The front railing of a cargo bed lifts out as one piece. This is its top member, which people hold and lean on.
- Three posts of 30 mm square tube carry it, centred on the vehicle's middle line and 644 mm to each side. Their tops are level.
- The side railings' top rails run past its ends, their inner faces 660 mm from the middle line. They are 30 mm square and rest at the same height.
- Either railing must lift out without the other.
- Load: 400 N anywhere along it.
- Rain, mud, gloved hands.
- 600 a year.

Square tube of 30 x 30 x 2 in S235 sits full width on the posts and comes out level with the side rails, so hands and straps slide round the corner without a step.

Strength is no issue. With 400 N in the middle of a 644 mm span, the moment is 64 N m and the stress 35 MPa. The section follows from the match with its neighbours.

The length matters more. At 1,318 mm the tube covers the outer posts and ends 1 mm short of each side rail. The railing can then be lifted out by itself, while the side rails stand so close that they cover the open ends. Both cuts are square, and there are no holes: the posts are welded on from below.

Hands and straps cross the cut edges at the corners, and sharp ones would cut gloves and fray straps. So the edges of both ends, inside and out, are broken by 0.4 mm at 45 degrees. That leaves 1.2 mm of the 2 mm wall flat, and the length stays as it is.

The part in OpenSCAD (millimetres):

```openscad
// Front rail. X runs along the tube's axis from its left end; the vehicle's middle line is at x = 659.

$fn = 96;

BODY_W = 1380;
RAIL = 30;
WALL = 2;
EDGE_BREAK = 0.4;  // at 45 degrees, on the cut edges that hands and lashing straps meet
POST_X = BODY_W / 2 - RAIL / 2;
FRONT_POST_X = POST_X - RAIL - 1;
LENGTH = 2 * FRONT_POST_X + RAIL;

OUTER_R = 1.5 * WALL;
INNER_R = 0.5 * WALL;
eps = 0.01;

// The tube's inner and outer corners share their centres.
module hull_corners() {
    c = RAIL / 2 - OUTER_R;
    hull()
        for (x = [-c, c], y = [-c, c])
            translate([x, y, 0]) children();
}

module bar() {
    hull_corners() {
        cylinder(h = LENGTH, r = OUTER_R - EDGE_BREAK);
        translate([0, 0, EDGE_BREAK])
            cylinder(h = LENGTH - 2 * EDGE_BREAK, r = OUTER_R);
    }
}

module bore() {
    translate([0, 0, -eps])
        hull_corners() cylinder(h = LENGTH + 2 * eps, r = INNER_R);
}

module bore_chamfer() {
    translate([0, 0, -eps])
        hull_corners()
            cylinder(h = EDGE_BREAK + 2 * eps, r1 = INNER_R + EDGE_BREAK + eps, r2 = INNER_R - eps);
}

rotate([90, 0, 90])
    difference() {
        bar();
        bore();
        bore_chamfer();
        translate([0, 0, LENGTH]) mirror([0, 0, 1]) bore_chamfer();
    }
```
